House water and nitrogen enter a cabinet through two bulkhead unions. Their carrier must stay in place, pipes connected, when the rear panel is taken off.

It stands on the rear face of an upright plastic panel, our zero for depth. Sideways and in height, measure from the point midway between the unions. Nitrogen is 22 mm above it, with an M14 thread; water is 22 mm below, with an M20 thread and a shoulder 32 mm across. Both shoulders seat 91 mm behind zero. The plastic panel has M4 inserts 26 mm toward the machine's middle, 30 mm up and down, to be reached from the rear.

The cabinet's side wall is 25 mm outward. The rear panel's notch is 95 mm high, reaches 21.5 mm toward the middle with corners of that radius, and is open to the wall.

Hoses may drag sideways with 20 N at the water union's tip, 61 mm beyond its seat. Expect splashes. 200 a year.

The unions need a firm face 91 mm out from the panel, with room behind it for nuts and tubes. A channel of 2 mm stainless 304 does this with two bends. It stands up to splashes, and laser and press brake need no special tool for 200 a year.

The web runs on the outer side, 1 mm from the cabinet wall. The channel is thus open toward the middle, where spanners and tubes come in.

The face is 92 mm high and ends 20 mm inward of the unions, with corners of 20 mm radius. It follows the rear panel's notch with 1.5 mm to spare. The foot runs on to 34 mm, so its two screws at 26 mm lie beyond the face's edge and a long key reaches them straight from the rear.

Dragging hoses bend the foot most across its screw holes: 20 × 152 / ((92 − 2 × 4.5) × 2² / 6) = 55 MPa, well below the steel's yield of about 200 MPa.

The unions' holes are 14.5 and 20.5 mm.

CAD program (CadQuery, mm):

```python
"""Inlet bracket. A channel. Its foot lies on the valve panel, z = 0, and its face carries both inlets."""

import cadquery as cq

CLEAR = {3: 3.4, 4: 4.5, 5: 5.5, 6: 6.6, 8: 9}
REAR_X = -4
GAS_INLET_AT = (168, 1045)
WATER_INLET_AT = (168, 1001)
GAS_INLET_D = 14
WATER_INLET_D = 20
INLET_AT = (GAS_INLET_AT[0], (GAS_INLET_AT[1] + WATER_INLET_AT[1]) / 2)
INLET_X = REAR_X + 3
INLET_FACE = (40, 92)
INLET_WEB, INLET_FOOT, INLET_SCREWS = 23, 34, [(26, s * 30) for s in (-1, 1)]  # the web lies toward the cabinet's wall, -x; the foot runs toward the machine's middle, +x, where its screws are
BULKHEAD_X = 90
SHEET_T = 2

(wide, high), t = INLET_FACE, SHEET_T
face_z = BULKHEAD_X - INLET_X
outside, inside = -INLET_WEB - t / 2, -INLET_WEB + t / 2

bracket = (
    cq.Workplane("XZ")
    .polyline([
        (INLET_FOOT, 0), (outside, 0), (outside, face_z), (wide / 2, face_z),
        (wide / 2, face_z - t), (inside, face_z - t), (inside, t), (INLET_FOOT, t),
    ])
    .close()
    .extrude(high / 2, both=True)
)

# bends of one thickness inside
bracket = bracket.edges("|Y").edges(">>X[1]").fillet(t)
bracket = bracket.edges("|Y").edges("<X").fillet(2 * t)

bracket = bracket.edges("|Z").edges(">Z").fillet(wide / 2)

bracket = bracket.cut(cq.Workplane("XY").pushPoints(INLET_SCREWS).circle(CLEAR[4] / 2).extrude(t))
for (_, z), d in ((GAS_INLET_AT, GAS_INLET_D), (WATER_INLET_AT, WATER_INLET_D)):
    bracket = bracket.cut(
        cq.Workplane("XY", origin=(0, z - INLET_AT[1], face_z)).circle((d + 0.5) / 2).extrude(-t)
    )

result = bracket
```
